A camera and lens ride on the front of a moving plate and need a shield against knocks and stray light. Two parts make up the shield, one from each side; ideally they are the same.

- The plate is 68 mm wide and 12 mm thick. Each edge has two M4 threads, 133 mm apart, midway in its thickness.
- Camera and lens reach 70 mm ahead of the plate and 25 mm to each side.
- With focus travel, they sweep from 83.5 mm below to 63.5 mm above the middle of the screws.
- The focus knob ends 91.5 mm above that middle and must stay in reach. Cables leave upwards.
- Room: 44 mm to each side of the middle.
- The shield comes off without unplugging the camera.

Splitting the shield down the front lets each half come away sideways, past the cables. Each half is then a simple angle: one laser-cut blank of 1.5 mm DC01 with one bend, coated black.

The side lies on the plate's edge and the front stands 78 mm ahead of the plate, which leaves 6.5 mm in front of the lens. The halves meet with a 1 mm gap, so small bending errors do not make them clash.

The height is 175 mm, centred on the screws. The lower edge therefore lies 87.5 mm down and still hides the lens by 4 mm at its lowest focus. The upper edge leaves the knob's last 4 mm standing out. Top and bottom are open for the cables and the view.

Because the two holes sit evenly about the middle, the same piece turned over fits the other side.

The model, in FreeCAD:

```python
"""Camera cover. One half, which is screwed to the carriage plate's edge; the other is the same piece turned over."""

import math

import FreeCAD as App
import Part
from FreeCAD import Vector

SKIN = 1.5
SEAM_GAP = 1
PLATE_W = 68
PLATE_T = 12
HOOD_DEEP, HOOD_H, HOOD_SCREW_PITCH = 78, 175, 133
CLEAR = {3: 3.4, 4: 4.5, 5: 5.5, 6: 6.6, 8: 9, 10: 11}
RIGHT = Vector(1, 0, 0)


def both(size):
    return -size / 2, size / 2


def drill(shape, d, spots, face, depth):
    """Holes into the face that looks that way."""
    return shape.cut([Part.makeCylinder(d / 2, depth, spot, -face) for spot in spots])


def folded(points, t, r):
    """The section of bent sheet: the points run down the inner face, round a square bend and along to the seam."""
    top, corner, seam = points
    centre = corner + Vector(-r, r, 0)

    def bend(radius):
        start = centre + Vector(radius, 0, 0)
        middle = centre + Vector(radius, -radius, 0) * math.sqrt(0.5)
        end = centre + Vector(0, -radius, 0)
        return start, middle, end

    inner, outer = bend(r), bend(r + t)
    top_out = top + Vector(t, 0, 0)
    seam_out = seam + Vector(0, -t, 0)
    edges = [
        Part.LineSegment(top, inner[0]).toShape(),
        Part.Arc(*inner).toShape(),
        Part.LineSegment(inner[2], seam).toShape(),
        Part.LineSegment(seam, seam_out).toShape(),
        Part.LineSegment(seam_out, outer[2]).toShape(),
        Part.Arc(*outer[::-1]).toShape(),
        Part.LineSegment(outer[0], top_out).toShape(),
        Part.LineSegment(top_out, top).toShape(),
    ]
    return Part.Face(Part.Wire(edges))


half = PLATE_W / 2
low, high = both(HOOD_H)
points = [
    Vector(half, PLATE_T, low),
    Vector(half, SKIN - HOOD_DEEP, low),
    Vector(SEAM_GAP / 2, SKIN - HOOD_DEEP, low),
]
cover = folded(points, SKIN, SKIN).extrude(Vector(0, 0, high - low))
cover = drill(cover, CLEAR[4], [Vector(half + SKIN, PLATE_T / 2, z) for z in both(HOOD_SCREW_PITCH)], RIGHT, SKIN)

result = cover
Part.show(result)
```
